The electrics bay of a wafer sorter needs a roof that lets a small share of the clean downflow in to cool it and carries the fixed end of a robot's cable chain. It lies on two steel frame rails, at 0–40 and 380–420 mm ahead of the frame's rear face, between corner posts at ±748 mm from the middle; the chain, 34 mm wide and 0.4 kg, lies lengthwise at 453 mm, held by two M4 screws at 431 and 475 mm, both at −98 mm. Five robot cables leave the bay at 298–363 mm, between 70 and 230 mm from the middle; two switch leads pass in 12 mm grommets at 60 mm (−273 and −201 mm), a 12 mm pressure tap sits at 313 mm (640 mm), and the bay's cables are tied to the roof. The fans' mains lead, 5.7 mm thick, is tied to the end rail at −748 mm, 463 mm ahead of the rear face and 40 mm under the roof, and climbs past it from there. Cleanroom use, 40 a year.

A roof with this many openings suits laser cutting: one program makes them all, and 40 a year would not pay for a punching tool. I use 1.5 mm DC01, which welds to the steel rails and is powder coated with the frame.

The chain lies ahead of the front rail, so the sheet runs on 65 mm past it. Its edge is turned up to 25 mm. This stiffens the overhang and forms a trough that keeps the chain from straying forward.

Ten slots of 150 × 6 mm let in the cooling air through 0.009 m². The robot's cables have an opening of 65 × 160 mm with 12 mm corners. Pairs of 4.5 mm holes take the cable ties.

The sheet would give an M4 screw only two turns, so the chain's screws go into pressed-in clinch nuts. The roof is 1,492 mm long and fits between the corner posts with 2 mm free at each end.

The fans' lead climbs 22 mm behind the front edge, where a full corner at −746 mm would block it. That corner therefore has a notch 45 mm deep from the front edge and 30 mm long, through sheet and lip. It leaves 20 mm free behind the lead, and ends 20 mm ahead of the front rail, so it doesn't open the bay.

CAD program (CadQuery, mm):

```python
"""Bay roof. Its front edge is the trough of the track's chain.

x = 0 lies 658 ahead of the frame's rear face, y = 0 in the frame's middle, and z = 0 on the floor.
"""

import math
import cadquery as cq

TUBE = 40
END = 788  # the frame's end faces
LONG_Y = (-END + TUBE, END - TUBE)
REAR_X = (-658, -618)
REAR = REAR_X[0]
WAIST_Z = (487, 567)
SHEET = 1.5
BEND = 1.5
CHAIN_AT, CHAIN_LINK, CHAIN_HOLD = -205, (34, 25), -118  # CHAIN_HOLD: both ends at mid stroke
SWITCH_LEADS_AT = -237
DRIVE_WAY = ((-360, -295), (70, 230))
TIE_HOLE = 4.5
DRIVE_WAY_CORNER = 12
FAN_LEAD_NOTCH = (45, 30)  # deep from the front edge, and long


def mid(span):
    return (span[0] + span[1]) / 2


def size(span):
    return span[1] - span[0]


def about(middle, length):
    return middle - length / 2, middle + length / 2


def grid(us, vs):
    return [(u, v) for u in us for v in vs]


def row(middle, pitch, count):
    return [middle + pitch * (k - (count - 1) / 2) for k in range(count)]


def tie_holes(seats, apart=11):
    """Two holes for each cable tie (x, y, turn); the cable runs at that angle from the x axis."""
    return [
        (x - v * math.sin(math.radians(turn)), y + v * math.cos(math.radians(turn)))
        for x, y, turn in seats
        for v in about(0, apart)
    ]


CLINCH_SHANK = 5.4

PANEL_LEADS_AT = grid([-598], about(SWITCH_LEADS_AT, 72))  # where the rear switches' leads pass the bay's roof
ROOF_TIES = [(x, y, 90) for x, spots in ((-570, (-560, -445, -330, -10, -150)), (-545, row(-42, 130, 7))) for y in spots]
SWITCH_TIES = [(x, y, 0) for x, y in grid((-510, -390), about(SWITCH_LEADS_AT, 24))]  # the door switches' leads
MAINS_TIE = (-365, -612, 0)
TROUGH_X = (mid(DRIVE_WAY[0]), CHAIN_AT)  # the robot's cables turn round into the chain
TROUGH_TURN = [
    (
        mid(TROUGH_X) + size(TROUGH_X) / 2 * math.sin(math.radians(turn)),
        CHAIN_HOLD - size(TROUGH_X) / 2 * math.cos(math.radians(turn)),
        turn,
    )
    for turn in row(0, 45, 5)
]
TROUGH_TIES = [(TROUGH_X[0], 10, 90), TROUGH_TURN[0], *TROUGH_TURN[3:]]
PRESSURE_TAP_SEAT = (-345, 640)
CHAIN_SCREWS = grid(about(CHAIN_AT, CHAIN_LINK[0] + 10), [CHAIN_HOLD + 20])

level, lip = (WAIST_Z[1], WAIST_Z[1] + SHEET), CHAIN_AT + 32

roof = (
    cq.Workplane("XZ")
    .moveTo(REAR + 4, level[0])
    .lineTo(lip - BEND - SHEET, level[0])
    .tangentArcPoint((lip, level[0] + BEND + SHEET), relative=False)
    .lineTo(lip, level[0] + 25)
    .lineTo(lip - SHEET, level[0] + 25)
    .lineTo(lip - SHEET, level[1] + BEND)
    .tangentArcPoint((lip - SHEET - BEND, level[1]), relative=False)
    .lineTo(REAR + 4, level[1])
    .close()
    .extrude(LONG_Y[1] - 2, both=True)
)

# a share of the downflow cools the bay
vents = (
    cq.Workplane("XY", origin=(-450, 0, level[0]))
    .rarray(1, 120, 1, 10)
    .rect(150, 6)
    .extrude(SHEET)
    .edges("|Z")
    .fillet(2.5)
)

drive_way = (
    cq.Workplane("XY", origin=(mid(DRIVE_WAY[0]), mid(DRIVE_WAY[1]), level[0]))
    .rect(size(DRIVE_WAY[0]), size(DRIVE_WAY[1]))
    .extrude(SHEET)
    .edges("|Z")
    .fillet(DRIVE_WAY_CORNER)
)

sheet = cq.Workplane("XY", origin=(0, 0, level[0]))
leads = sheet.pushPoints([PRESSURE_TAP_SEAT, *PANEL_LEADS_AT]).circle(12 / 2).extrude(SHEET)
ties = (
    sheet.pushPoints(tie_holes([MAINS_TIE, *TROUGH_TIES, *ROOF_TIES, *SWITCH_TIES]))
    .circle(TIE_HOLE / 2)
    .extrude(SHEET)
)
clinch_nuts = sheet.pushPoints(CHAIN_SCREWS).circle(CLINCH_SHANK / 2).extrude(SHEET)

# the fans' lead climbs past this corner; the rectangle is centred on it, so a quarter of it cuts
fan_lead_notch = (
    cq.Workplane("XY", origin=(lip, LONG_Y[0] + 2, level[0]))
    .rect(2 * FAN_LEAD_NOTCH[0], 2 * FAN_LEAD_NOTCH[1])
    .extrude(30)
)

result = roof.cut(vents).cut(drive_way).cut(leads).cut(ties).cut(clinch_nuts).cut(fan_lead_notch)
```
